Design the seal between a vacuum oven's chamber and the flat glass pane in its door.

Distances run forward from the cabinet's front face. The chamber ends in a steel rim, 300 x 275 mm inside with 12 mm corners, 10 mm wide, its back at 6 mm and its front at 10 mm. The frame round it has an opening of 325 x 300 mm. The pane, 350 x 330 mm, stands at 18 mm with the door shut.

Springs first press the pane on with only 330 N, and that must seal well enough for the pump to take over. Then air adds up to 10.4 kN. Slight pressure inside must be able to lift the pane.

Shelves pass within 146 mm of the middle on both sides. Four 24 mm clips at the pane's corners, 168.5 mm sideways and 164 mm up or down from the middle, swing past as the door opens. Expect 250 °C, water vapour and alcohol. Users pull the seal off by hand to clean it. 2,000 a year, one each.

Two very different loads call for two sealing lines. The springs' 330 N, spread round some 1,230 mm, are only 0.27 N per mm, too little to squeeze a solid bead. So a soft lip stands 1.5 mm proud of the bead and bends as the door is latched. It leans outward, so the air outside presses it on the glass once pumping starts.

Then the pane settles on the bead, 8 mm of silicone in front of the rim. Over the rim's 11,600 mm² the air load gives 0.9 MPa.

The groove is 9.6 mm wide and grips the 10 mm rim. Twelve lugs, three to a side, hook 2 mm behind its edge, so the gasket stays put when the pane lifts off, yet pulls off by hand without glue.

Inside, it reaches only 1.5 mm past the chamber's wall, which leaves 2.5 mm to the shelves.

Silicone stands the heat only in a heat-stabilised grade, rated for 250 °C in long use; a common one is good for some 200 °C, and must not be bought for this. Pressing makes the ring in one piece. The mould's partings lie away from both sealing lines, where flash would leak.

CAD program (FreeCAD, mm):

```python
"""Door gasket. 60 Shore A, drawn free. The groove grips the rim, and lugs hook behind it; the latch bends the lip, which seals until the air presses the pane on the bead."""

import math

import FreeCAD as App
import Part
from FreeCAD import Vector

ROOT_R = 0.5
ROOM_W = 300
ROOM_H = 275
ROOM_R = 12
RIM = 10
RIM_W = 10
RIM_T = 4
GASKET_W, GASKET_H, GASKET_SQUEEZE, GASKET_IN, LIP_OUT = RIM_W + 3, 18, 1.5, 1.5, 4.5


def outline(*corners):
    """A face in x, z through corners (u, v) or (u, v, radius)."""
    points = [Vector(c[0], 0, c[1]) for c in corners]
    arcs, ends = [], []
    for i, corner in enumerate(corners):
        p = points[i]
        if len(corner) == 2:
            arcs.append(None)
            ends.append((p, p))
            continue
        radius = corner[2]
        back = (points[i - 1] - p).normalize()
        ahead = (points[(i + 1) % len(points)] - p).normalize()
        half = back.getAngle(ahead) / 2
        setback = radius / math.tan(half)
        middle = p + (back + ahead).normalize() * (radius / math.sin(half) - radius)
        start, end = p + back * setback, p + ahead * setback
        arcs.append(Part.Arc(start, middle, end).toShape())
        ends.append((start, end))
    edges = []
    for i, arc in enumerate(arcs):
        if arc:
            edges.append(arc)
        edges.append(Part.LineSegment(ends[i][1], ends[(i + 1) % len(ends)][0]).toShape())
    return Part.Face(Part.Wire(edges))


def row(count, pitch, u=0, v=0):
    return [(u + (k - (count - 1) / 2) * pitch, v) for k in range(count)]


def extrude_y(face, y0, y1):
    """The face lies in x, z."""
    return face.translated(Vector(0, y0, 0)).extrude(Vector(0, y1 - y0, 0))


x, crest, grip, under, hem = ROOM_W / 2, GASKET_H + GASKET_SQUEEZE, 0.2, RIM - RIM_T, 1
edge, root = x + RIM_W - grip, x + GASKET_W
section = outline((x - GASKET_IN, RIM - 3, 3), (x - 0.5, 2), (x + grip, 2), (x + grip, RIM, ROOT_R), (edge, RIM, ROOT_R), (edge, hem), (root, hem), (root, GASKET_H - 8, 3),
                  (root + LIP_OUT, GASKET_H - 1), (root + LIP_OUT, crest, 0.8), (root + LIP_OUT - 2, crest, 0.8), (root - 1.5, GASKET_H - 4, 0.8), (root - 3.5, GASKET_H, 2),
                  (x - GASKET_IN, GASKET_H, 2.5))
lug = extrude_y(outline((0, hem), (1, hem), (1, under), (-2, under), (-2, under - 2)), -12, 12)

# Each turn adds one side, the corner after it and the side's lugs
origin, up = Vector(0, 0, 0), Vector(0, 0, 1)
parts = []
for k in range(4):
    out, along = (ROOM_H / 2, ROOM_W / 2) if k % 2 else (ROOM_W / 2, ROOM_H / 2)
    straight = along - ROOM_R
    profile = section.translated(Vector(out - x, 0, 0))
    side = extrude_y(profile, -straight, straight)
    corner = profile.translated(Vector(0, straight, 0)).revolve(Vector(out - ROOM_R, straight, 0), up, 90)
    lugs = [lug.translated(Vector(out + RIM_W, y, 0)) for y, _ in row(3, 100)]
    parts += [s.rotated(origin, up, 90 * k) for s in [side, corner] + lugs]

result = parts[0].multiFuse(parts[1:]).removeSplitter()
Part.show(result)
```
